- Closes the battery bay in the underside of a robot mower's tub and carries the battery. 20,000 a year.
- Datum: centre of the bay on the tub's flat underside, z up. The lawn is 84 mm below.
- Bay opening 126 x 84 mm. A rim 4 mm deep surrounds the seat, 150.9 x 116.9 mm inside, corner radius 14.4.
- Tub bosses for 4.2 mm thread-forming screws (head 8 mm, 3.5 high) at x ±52.5, y ±49.
- A foam gasket, 3 mm thick, must be squeezed to 2. It measures 148 x 114 outside and 128 x 84.8 inside, with 7 mm holes at the screws.
- The battery, 118 x 74 mm and 0.67 kg, must rest with its underside at z +2. A knock of 3 g makes 20 N. A 70 x 50 mm foam pad above it, squeezed from 3 mm to 2, presses it onto the hatch all the time: some 175 N, at 0.05 MPa for soft closed-cell foam.
- Nothing below z -22, where the tub's own belly ends.
- Wet grass, stones, opened by the owner.

The hatch has to stay flat between screws 105 mm apart, or the gasket leaks. I mould it in PP-GF30, with a 150 x 116 mm flange 3.5 mm thick and a dish that hangs 12 mm below the seat and gives it depth. A short rim under the flange's edge stiffens it further.

Foam is a poor thing to tighten a screw against. A 6.8 mm collar at each screw therefore passes through the gasket and stands on the tub, 2 mm above the flange. The screw clamps solid plastic, and the collar sets the squeeze. The heads sink into 16 mm bosses, so stones do not catch them.

Three ribs cross the dish and rise 4 mm above the flange, to z +2, where the battery rests. They carry its 20 N and the pad's 175 N straight into the dish. The gasket's two long sides push on the flange too: 2 x 14.6 x 105 mm between the screws, at the same 0.05 MPa, make 153 N. Spread over the 105 mm between the screws, these 348 N bow the hatch (I about 7200 mm⁴, E 5000 MPa) by 5 x 348 x 105³ / (384 x 5000 x 7200) = 0.15 mm. The foam never lets go, and under lasting load PP-GF30 keeps only about half its stiffness, so I count on 0.3 mm. Midway between the screws that leaves 0.7 mm of the gasket's 1 mm of squeeze, still near a quarter of its free thickness and enough to keep out splashes. The lowest point is z -14.

The part in CadQuery (millimetres):

```python
"""Hatch, drawn in the mower's coordinates: z is up from the lawn, and the brief's datum lies at (187, 88, 84)."""

import math
import cadquery as cq

WALL = 3.5
CLEAR_D = 4.5
FLOOR_Z = 84
HATCH, HATCH_SIZE, HATCH_PITCH = (187, 88), (150, 116), (105, 98)
BAY = (124, 82)
BAY_Z = 150
PACK = (118, 74, 62)
HATCH_SCREWS = [(HATCH[0] + i * HATCH_PITCH[0] / 2, HATCH[1] + j * HATCH_PITCH[1] / 2) for i in (-1, 1) for j in (-1, 1)]
FOAM_FITTED = 2
HATCH_COLLAR = 6.8
HATCH_SEAT, PACK_TOP = FLOOR_Z - FOAM_FITTED, BAY_Z - FOAM_FITTED


def tan(degrees):
    return math.tan(math.radians(degrees))


def oblong(length, width, r, z=0):
    return cq.Sketch().rect(length, width).vertices().fillet(r).moved(cq.Location((0, 0, z)))


def tiers(size, r, *levels):
    """A solid on one rounded outline about the hatch's centre, through levels (z, grow)."""
    outlines = [oblong(size[0] + 2 * grow, size[1] + 2 * grow, r + grow, z) for z, grow in levels]
    return cq.Workplane("XY", origin=(*HATCH, 0)).placeSketch(*outlines).loft(ruled=True)


def hatch_prism(grow, z0, z1, draft=1):
    """The hatch's outline at z0, narrowing by its draft toward z1."""
    return tiers(HATCH_SIZE, 14, (z0, grow), (z1, grow - abs(z1 - z0) * tan(draft)))


def posts(d, z0, z1, draft=0.7):
    """Round posts at the screws, of diameter d at z0, narrowing by their draft toward z1."""
    height = abs(z1 - z0)
    cone = cq.Solid.makeCone(
        d / 2, d / 2 - height * tan(draft), height, cq.Vector(0, 0, z0), cq.Vector(0, 0, math.copysign(1, z1 - z0))
    )
    return cq.Workplane("XY").pushPoints(HATCH_SCREWS).eachpoint(lambda loc: cone.moved(loc))


def ribs(length, t, z0, z1, draft=0.7):
    """Three ribs along y, t thick at z0."""
    return (
        cq.Workplane("XY", origin=(*HATCH, z0))
        .rarray(36, 1, 3, 1)
        .rect(t, length)
        .extrude(z1 - z0, taper=draft)
    )


seat, dish = HATCH_SEAT, (BAY[0] + 4, BAY[1] + 2)
room = tiers(dish, 20, (seat + 1, -3.2), (seat - 7.6, -4.3), (seat - 8.6, -5.3)).cut(ribs(90, 2.2, seat - 10, seat + 2))
rim = hatch_prism(-0.3, seat - 1, seat - 6.5).cut(hatch_prism(-2.4, seat - 0.5, seat - 7, -1))

hatch = (
    hatch_prism(0, seat, seat - WALL)
    .union(tiers(dish, 20, (seat - 1, 0), (seat - 9, -1), (seat - 12, -4)))
    .union(rim)
    # collars pass through the gasket, so that the screws clamp solid plastic
    .union(posts(16, seat - 1, seat - 7))
    .union(posts(HATCH_COLLAR, seat - 1, FLOOR_Z))
    .cut(room)
    .cut(posts(9.6, seat - WALL, seat - 13, -1))
    .cut(posts(CLEAR_D, FLOOR_Z + 1, seat - WALL - 1, -0.6))
    # ribs that carry the pack
    .union(ribs(64, 1.7, seat - 1, PACK_TOP - PACK[2], 1))
)

result = hatch
```
